The cover closes a 200 A, 250 V DC breaker and keeps its arc and live parts from the operator. Heights are from the mounting panel, x from the middle toward the line end, y across; all in mm.

- Base: rim at height 40, 165.8 × 42.3; ribs 107 × 1.6, 2 high, at y ±18.7; pilot holes for 2.9 × 16 screws at (−59, ±16.2), (25.7, ±15), (59, ±16.2).
- Mechanism: 34.8 wide, x −54 to 19, height 80.5; its middle 12 reach on to x 26, up to height 61.
- Handle: pivot at x −7, height 54; apron radius 45, up to 31 wide; grip 7 × 11; swings 14° and 15.5°.
- Contact arm: 6 thick, at y 0, up to height 70.
- Arc chute: 31 wide, x 32 to 53, height 81.3; vent plate 2 × 22.3 at x 58.
- Below the rim: line strap, top at height 24, in the base's arc room, 32 wide from x 28.7 to 55; heater, x −60 to −49, top at height 31, in a neck 18.8 wide.
- 25 mm lugs at (73, 4.5) and (−73, −4.5); panel screws at (71, −15) and (−71, 15), driven from the front.
- Test button: head 6, stem 4, at (−50, 10.8).
- 50,000 a year.

Arc heat and insulation decide the material: BMC, a thermoset that doesn't melt. Compression moulding suits the volume, so all rooms open along the depth with 0.6° of draft.

The works need only a 3 mm side wall. Round the arc room, where gas pressure acts, it is 5 mm. A partition at x 29 to 31.2 separates the two rooms and reaches down past the rim. Its slot is 7.2 mm wide at the top, which leaves the 6 mm arm 0.6 mm on each side.

Over the handle the roof becomes a drum of 45.5 mm inside radius, 0.5 mm clear of the apron, so the apron can close the grip's slot from within. The screw heads seat at height 47, which puts 9 mm of a 16 mm screw into the base. The heads' bores are 6 mm at the seat: the largest pan head of a 2.9 screw is 5.6 mm, and in a bore no wider than that it could jam before it clamps. With their draft the bores are 7 mm wide at the top of the nose, so the two screws at x 25.7 stand at y ±14.8, which leaves the nose 1.1 mm of wall beside them; at y ±15 it would be 0.9 mm. The base's designer is asked to move the two pilot holes at x 25.7 in by 0.2 mm each, from y ±15 to ±14.8.

The wells over the panel screws are walled off from the lugs and open sideways. A groove with a flared mouth guides the vent plate as the cover comes down.

CAD program (CadQuery, mm):

```python
"""Cover."""

import cadquery as cq
from math import radians, tan

LENGTH = 165
WIDTH = 41.5
CORNER = 1
WELL_AT, WELL = (72.9, -14.85), (14, 10.1)
DRAFT, WALL = 0.6, 2.5
LEDGE = 24
RIM = 40
SHOULDER = 84
NOSE = 94
ROOF, FLARE = SHOULDER - WALL, RIM * tan(radians(DRAFT))
ROOM_END, WORKS_END, WORKS_W, ARC_ROOM_W, NECK_W = 55, 21, 36.4, 32, 18.8
PARTITION = (29, 31.2)
ARM_SLOT_W = 7.6
ARM_SLOT_TOP = 72
LIP, LIP_Y, LIP_H = (107, 1.6), 18.7, 2
BAY_START, BAY_W, GROOVE_X, GROOVE = 62, 25.6, 58, (3, 23.4)
NOSE_SIZE, NOSE_HOLLOW, CROWN_R, SLOT_L = (97, 39), -45, 45.5, 34.2
COVER_SCREWS, COVER_SEAT = [(x, way * y) for x, y in ((-59, 16.2), (25.7, 14.8), (59, 16.2)) for way in (-1, 1)], 47
TERMINAL_AT = (73, 4.5)
TERMINAL_TOP = 28
HEATER_T = 3
HEATER_ENDS = (-60, -25)
LEVER_AT = (-7, 54)
GRIP = (7, 11)
NOSE_Y = 10.8
BUTTON_AT = (-50, NOSE_Y)
BUTTON_HEAD = (6, 4)
BUTTON_D = 4
BUTTON_TRAVEL = 1.5


def diagonal(point):
    return [point, (-point[0], -point[1])]


def drafted(sketch, start, end, taper=DRAFT):
    """A sketch drawn from one level to another, narrowing on the way."""
    return cq.Workplane("XY", origin=(0, 0, start)).placeSketch(sketch).extrude(end - start, taper=taper)


def rectangles(size, radius, *places):
    return cq.Sketch().push(places or [(0, 0)]).rect(*size).reset().vertices().fillet(radius).reset()


def circles(diameter, *places):
    return cq.Sketch().push(places or [(0, 0)]).circle(diameter / 2).reset()


def case_shell(end):
    return drafted(rectangles((LENGTH + 2 * FLARE, WIDTH + 2 * FLARE), CORNER + FLARE), RIM, end)


def room(start, end, width, radius=0.8):
    """The plan of a room on the middle line."""
    return rectangles((end - start, width), radius, ((start + end) / 2, 0))


def bay_plan(start):
    """A terminal bay; the corner beside the cover's screw is rounded."""
    near, far = TERMINAL_AT[1] - BAY_W / 2, TERMINAL_AT[1] + BAY_W / 2
    return (
        cq.Sketch()
        .polygon([(start, near), (LENGTH, near), (LENGTH, far), (start, far), (start, near)])
        .vertices("<X and <Y").fillet(0.6).reset()
        .vertices("<X and >Y").fillet(6).reset()
    )


def well_plan(outward=0):
    """A well for each panel screw, walled off from the terminal bay; the cover's opens outward."""
    return rectangles((WELL[0], WELL[1] + outward), WELL[1] / 2 - 0.3, *diagonal((WELL_AT[0], WELL_AT[1] - outward / 2)))


def crown(radius):
    """A drum about the handle's pivot."""
    return cq.Workplane("XZ", origin=(LEVER_AT[0], 0, LEVER_AT[1])).circle(radius).extrude(WIDTH, both=True)


def cover_shell():
    nose = rectangles(NOSE_SIZE, 3, (LEVER_AT[0], 0))
    return (
        case_shell(SHOULDER)
        .union(drafted(nose, SHOULDER, NOSE))
        .union(drafted(nose, SHOULDER, NOSE + 10).intersect(crown(CROWN_R + WALL)))
    )


def button_seat():
    """The level on which the test button's head stops."""
    return NOSE - BUTTON_HEAD[1] - BUTTON_TRAVEL


cover = cover_shell()

# Room for the works and the handle
hollow = room(NOSE_HOLLOW, WORKS_END - 1, NOSE_SIZE[1] - 2 * WALL)
cover = (
    cover
    .cut(drafted(room(-ROOM_END, WORKS_END, WORKS_W), RIM, ROOF))
    .cut(drafted(room(0, PARTITION[0], NECK_W), RIM, NOSE - WALL))
    .cut(drafted(hollow, ROOF, NOSE - WALL))
    .cut(drafted(hollow, ROOF, NOSE + 10).intersect(crown(CROWN_R)))
    .cut(drafted(rectangles((SLOT_L, GRIP[1] + 0.8), 0.5, (LEVER_AT[0], 0)), NOSE - WALL, NOSE + 10))
    .cut(drafted(rectangles((LIP[0] + 0.4, LIP[1] + 0.3), 0.5, (0, LIP_Y), (0, -LIP_Y)), RIM, RIM + LIP_H + 0.2))
)

# The arc room's partition reaches down to the line strap and forks over the arm; a tongue shuts the load end
cover = (
    cover
    .cut(drafted(room(PARTITION[1], ROOM_END, ARC_ROOM_W), RIM, ROOF))
    .union(drafted(room(*PARTITION, ARC_ROOM_W - 0.8, 0.5), RIM, LEDGE + 0.4))
    .cut(drafted(room(WORKS_END, ROOM_END - 5, ARM_SLOT_W + 0.6), LEDGE, ARM_SLOT_TOP))
    .union(drafted(room(HEATER_ENDS[0] + 0.5, -ROOM_END - 0.5, NECK_W - 0.6), RIM, TERMINAL_TOP + HEATER_T + 0.4))
)

# Vent with the plate's groove and its lead-in, terminal bays and screw wells
bay = drafted(bay_plan(BAY_START), RIM, SHOULDER)
cover = (
    cover
    .cut(drafted(room(ROOM_END - 2, BAY_START + 2.5, NECK_W), RIM, ROOF))
    .cut(drafted(rectangles(GROOVE, 0.8, (GROOVE_X, 0)), RIM, ROOF))
    .cut(drafted(rectangles((GROOVE[0] + 2, GROOVE[1] + 1), 1.4, (GROOVE_X, 0)), RIM, RIM + 3, taper=20))
    .cut(bay)
    .cut(bay.rotate((0, 0, 0), (0, 0, 1), 180))
    .cut(drafted(well_plan(10), RIM, SHOULDER))
)
for x, y in COVER_SCREWS:
    under_nose = abs(x - LEVER_AT[0]) < NOSE_SIZE[0] / 2
    # Pan heads are up to 5.6 wide
    cover = cover.cut(drafted(circles(6, (x, y)), COVER_SEAT, NOSE if under_nose else SHOULDER, taper=-DRAFT))
cover = cover.cut(drafted(circles(3.4, *COVER_SCREWS), RIM, COVER_SEAT))

# Guide of the test button
cover = (
    cover
    .cut(drafted(circles(BUTTON_HEAD[0] + 0.3, BUTTON_AT), NOSE, button_seat()))
    .cut(drafted(circles(BUTTON_D + 0.35, BUTTON_AT), ROOF, button_seat()))
)

result = cover
```
